A buffer bottle stands beside the column of a lab instrument. It needs a tray that catches drips and the outflow of two drain hoses, and that lifts out to be emptied at the sink.

Datum: a 10.5 mm hole in the base plate's top face. A second one is 45 to the right and 70 behind; nothing else holds the tray.

- Column's side wall: 28 to the left. Back wall: 101 to 103 behind. They meet in an R15 corner.
- The instrument's right flank, bowed at R1150, is 80 to the right at its widest.
- Its front outline, bowed at R850, is 41 in front at its foremost, which is 85 to the left.
- Column's front face: some 33 in front. The fascia on it has its right edge 40 to the left.
- The base plate is 6.35 thick. It ends some 11 mm inside the instrument's outline at front and side, and its edge should not show.
- Bottle: 56 square, full mass about 0.3 kg, centred 42 right and 19 behind.
- Hoses end 52 above the plate, 7 to the left, 20 and 50 behind.

The user reaches in from front and right. Salt buffer, dilute acid. 40 yearly.

A tray that is carried to the sink can't be screwed down. Two 10 mm pegs, 4 mm long, drop into the base's holes and stop it from sliding; a rim all round takes the weight.

The outline follows the walls with a 0.5 mm gap and continues the flank's curve. The skirt hangs 8 mm below the plate's top and hides its edge. At the front a thin flap reaches across the column's corner.

The rim is 18 mm above the plate on the open sides, where bottle and hand pass, and ramps up to 40 along column and back wall. The floor is 8 mm below the low rim. The well is about 97 x 125 mm, so it holds some 95 ml, less what the bottle displaces: enough for leaks, not for the bottle's whole content.

It is powder printed in PA12 and painted, with 5 mm walls. Underneath it is hollow, leaving a 4 mm floor, which saves powder; only the rim and the pegs' 20 mm bosses sit on the plate.

CAD program (build123d, mm):

```python
"""Right tray. x runs to the right, y to the rear and z up from the bench.
The origin lies on the instrument's centre line; the brief's datum hole is at (85, -125, 18.35)."""

import math
from build123d import *

WALL = 4
GAP = 0.5  # between two covers
DRAFT = math.tan(math.radians(1))  # the bays widen outward
HALF_WIDTH, SIDE_R, WIDEST_Y = 165, 1150, -85  # the side walls bow in plan
CHEEK_X, BAY_Y, BAY_R = 57, -22, 15  # the bottle bays beside the column
FASCIA_HALF = 45
FASCIA_Y = -176.5
TRAY_Y, TRAY_BOW_R, TRAY_CORNER_R, TRAY_WALL, TRAY_FOOT_R, TRAY_RIM_R = -166, 850, 22, 5, 7, 1.5
TRAY_Z, TRAY_FLOOR, TRAY_LOW, TRAY_HIGH = 10, 28, 36, 58
TRAY_SIDE_RAMP, TRAY_FRONT_RAMP = (-39, -48), (73, 81)  # where the rim drops: y on the side, x on the front
FOOT_H = 12
BASE_T = 6.35
BASE_Z = FOOT_H + BASE_T
BASE_TRAY_INSET = 11
TRAY_PEGS, PEG_D = [(85, -125), (130, -55)], 10  # right tray
X, Y, Z = Vector(1, 0, 0), Vector(0, 1, 0), Vector(0, 0, 1)
CUT = Mode.SUBTRACT
STANDING = (Align.CENTER, Align.CENTER, Align.MIN)


def facing(at, way, x_dir=None):
    """A place whose z axis points along way."""
    return Plane(origin=at, x_dir=x_dir, z_dir=way).location


def block(x, y, z, mode=Mode.ADD):
    """A box between three pairs of limits."""
    with Locations((min(x), min(y), min(z))):
        return Box(*(abs(b - a) for a, b in (x, y, z)), align=Align.MIN, mode=mode)


def posts(places, way, d, length, mode=Mode.ADD):
    """Cylinders that start at places and run along way."""
    with Locations(*[facing(at, way) for at in places]):
        return Cylinder(d / 2, length, align=STANDING, mode=mode)


def level(points, z):
    return [(x, y, z) for x, y in points]


def outline(corners, plane=Plane.XY):
    """A polygon whose corners are (u, v) or (u, v, radius)."""
    with BuildSketch() as sketch:
        Polygon(*[c[:2] for c in corners], align=None)
        for c in corners:
            if len(c) == 3:
                fillet(sketch.vertices().sort_by_distance((*c[:2], 0))[0], c[2])
    face = sketch.face()
    return plane * (face if face.normal_at().Z > 0 else -face)


def slab(corners, axis, limits, mode=Mode.ADD):
    """An outline in (y, z), (x, z) or (x, y), drawn out between two limits along X, Y or Z."""
    plane = Plane.YZ.offset(min(limits)) if axis == X else Plane.XZ.offset(-max(limits)) if axis == Y else Plane.XY.offset(min(limits))
    return extrude(outline(corners, plane), abs(limits[1] - limits[0]), mode=mode)


def edges_between(part, first, second):
    """The edges that faces passing the first test share with faces passing the second."""
    ones, others = ({e for f in part.faces() if test(f) for e in f.edges()} for test in (first, second))
    return list(ones & others)


def bay_y(x):
    """The bay's rear wall."""
    return BAY_Y - (HALF_WIDTH - abs(x)) * DRAFT


def tray_plan(inset, z, inner_inset=0):
    """The left tray from above."""
    clear = GAP + inner_inset
    inner = -CHEEK_X - clear
    with BuildSketch() as sketch:
        add(outline([(inner, -200), (inner, bay_y(inner) - clear, BAY_R - clear), (-200, bay_y(200) - clear), (-200, -200)]))
        with Locations((SIDE_R - HALF_WIDTH, WIDEST_Y)):
            Circle(SIDE_R - inset, mode=Mode.INTERSECT)
        with Locations((0, TRAY_Y + TRAY_BOW_R)):
            Circle(TRAY_BOW_R - inset, mode=Mode.INTERSECT)
        fillet(sketch.vertices().sort_by_distance((-200, -200, 0))[0], TRAY_CORNER_R - inset)
        if inner_inset:
            fillet([sketch.vertices().sort_by_distance(p)[0] for p in ((-200, 0, 0), (0, -200, 0))], 3)
    return Pos(0, 0, z) * sketch.face()


def make_left_tray():
    def ramp(top, foot):
        return [(top + 12, TRAY_HIGH + 10), (top + 12, TRAY_HIGH), (top, TRAY_HIGH, 8), (foot, TRAY_LOW, 16), (-200, TRAY_LOW), (-200, TRAY_HIGH + 10)]
    pegs = [(-x, y) for x, y in TRAY_PEGS]
    with BuildPart(mode=Mode.PRIVATE) as drop:
        slab(ramp(*TRAY_SIDE_RAMP), X, (-200, -120))
        slab(ramp(-TRAY_FRONT_RAMP[0], -TRAY_FRONT_RAMP[1]), Y, (-200, -120))
    with BuildPart(mode=Mode.PRIVATE) as flap:  # reaches across the column's edge to the fascia
        posts([(0, TRAY_Y + TRAY_BOW_R, TRAY_Z)], Z, 2 * TRAY_BOW_R, TRAY_HIGH - TRAY_Z)
        fillet(flap.edges().group_by(Axis.Z)[0], TRAY_FOOT_R)
        block((-CHEEK_X - 2, -FASCIA_HALF - GAP), (FASCIA_Y, TRAY_Y + TRAY_WALL + 1), (TRAY_Z + 1.5, TRAY_HIGH), Mode.INTERSECT)
    with BuildPart(mode=Mode.PRIVATE) as well:
        extrude(tray_plan(TRAY_WALL, TRAY_FLOOR, TRAY_WALL), 50)
        fillet(well.edges().group_by(Axis.Z)[0], 2.5)
    with BuildPart() as tray:
        extrude(tray_plan(0, TRAY_Z), TRAY_HIGH - TRAY_Z)
        fillet([e for e in tray.edges().group_by(Axis.Z)[0] if e.geom_type == GeomType.CIRCLE and e.radius > BAY_R], TRAY_FOOT_R)
        add(flap.part)
        add([well.part, drop.part], mode=CUT)
        is_rim = lambda f: f.center().Z > TRAY_LOW - 0.1 and f.normal_at().Z > 0.1
        fillet(edges_between(tray.part, is_rim, lambda f: not is_rim(f)), TRAY_RIM_R)
        extrude(tray_plan(BASE_TRAY_INSET + WALL, TRAY_FLOOR - WALL, WALL), -TRAY_FLOOR, mode=CUT)  # hollow underneath, inside a rim that stands on the base all round
        extrude(tray_plan(BASE_TRAY_INSET - 2, BASE_Z), -BASE_Z, mode=CUT)
        posts(level(pegs, BASE_Z), Z, 2 * PEG_D, TRAY_FLOOR - BASE_Z - 1)
        posts(level(pegs, BASE_Z), -Z, PEG_D, WALL)
    return tray.part


with BuildPart() as tray:
    add(mirror(make_left_tray(), Plane.YZ, mode=Mode.PRIVATE))

result = tray.part
```
